Design the fastener that holds a swivel caster under the clear acrylic base of a home robot. The caster's M8 stem comes up through a 10.3 mm hole in the plate, which is picked to 8 ± 0.2 mm, and ends 10 mm above the plate's top, which is the datum. Below the plate, at -8 mm, lies a steel washer, 32 mm across with an 8.4 mm hole. The joint is tightened to 4 N m with a spanner and must not work loose, yet acrylic crazes under lasting pressure. A silicone washer, 10 x 13 x 1.5 mm, is available to steady the plate. The piece stays in view in a living room and is wiped with damp cloths. Twenty are needed each year.

At 4 N m an M8 thread pulls about 4/(0.2 x 0.008) = 2,500 N. None of that may pass through acrylic, so the nut has its own 10 mm sleeve, which goes down through the plate and seats on the steel washer. The bearing ring between 8.4 and 9.4 mm is 14 mm², so it sees about 180 MPa: high, but below the yield of 303 stainless, near 240.

The shoulder stops 1.2 mm above the plate and squeezes the 1.5 mm silicone by 0.3 mm, or by 0.1 to 0.5 mm as the plate varies. That alone holds the plate down.

With a plain thread the nut could work loose: only the thin steel washer is clamped, and a few microns of settling take most of the pull away. So the nut has a dry nylon patch in its thread, from 2 to 8 mm above the plate's top, which grips the stem and keeps the nut from turning even when the pull is gone. The stem enters 10 mm freely before it meets the patch, and ends 2 mm beyond it. The 4 N m comes on top of the patch's run-on torque. A liquid threadlocker could craze the acrylic.

Stainless 303 turns well and needs no plating where it is seen and wiped. The thread runs right through the 19 mm length. Two milled flats, 11 mm apart, take the spanner on the 13 mm base. Above it are a 10.5 mm neck and a 12 mm round head with a chamfered rim.

The part in CadQuery (millimetres):

```python
"""Caster nut. The origin lies on the plate's top."""

import cadquery as cq

PLATE_T = 8
NUT_D, NUT_H, NUT_BASE_H, NUT_NECK_D, NUT_NECK_H, NUT_TOP_D, NUT_CHAMFER = 13, 11, 5, 10.5, 2, 12, 0.8
NUT_FLATS, NUT_LEAD_IN = 11, 0.3  # for a spanner, and on the sleeve
NUT_SLEEVE_D = 10
NUT_CUSHION_GAP = 1.2

neck_top = NUT_BASE_H + NUT_NECK_H
flats = (
    cq.Workplane("XY")
    .pushPoints([(NUT_FLATS / 2 + 1, 0), (-NUT_FLATS / 2 - 1, 0)])
    .box(2, NUT_D, NUT_BASE_H, centered=(True, True, False))
)
nut = (
    cq.Workplane("XZ")
    .polyline([
        (0, -PLATE_T), (NUT_SLEEVE_D / 2 - NUT_LEAD_IN, -PLATE_T), (NUT_SLEEVE_D / 2, NUT_LEAD_IN - PLATE_T), (NUT_SLEEVE_D / 2, NUT_CUSHION_GAP),
        (NUT_D / 2, NUT_CUSHION_GAP), (NUT_D / 2, NUT_BASE_H), (NUT_NECK_D / 2, NUT_BASE_H), (NUT_NECK_D / 2, neck_top), (NUT_TOP_D / 2, neck_top),
        (NUT_TOP_D / 2, NUT_H - NUT_CHAMFER), (NUT_TOP_D / 2 - NUT_CHAMFER, NUT_H), (0, NUT_H),
    ])
    .close()
    .revolve(360, (0, 0, 0), (0, 1, 0))
    .cut(flats)
    .faces(">Z").workplane(origin=(0, 0, 0))
    .hole(8)  # M8, with a dry nylon patch in the thread from z = 2 to 8
)

result = nut
```
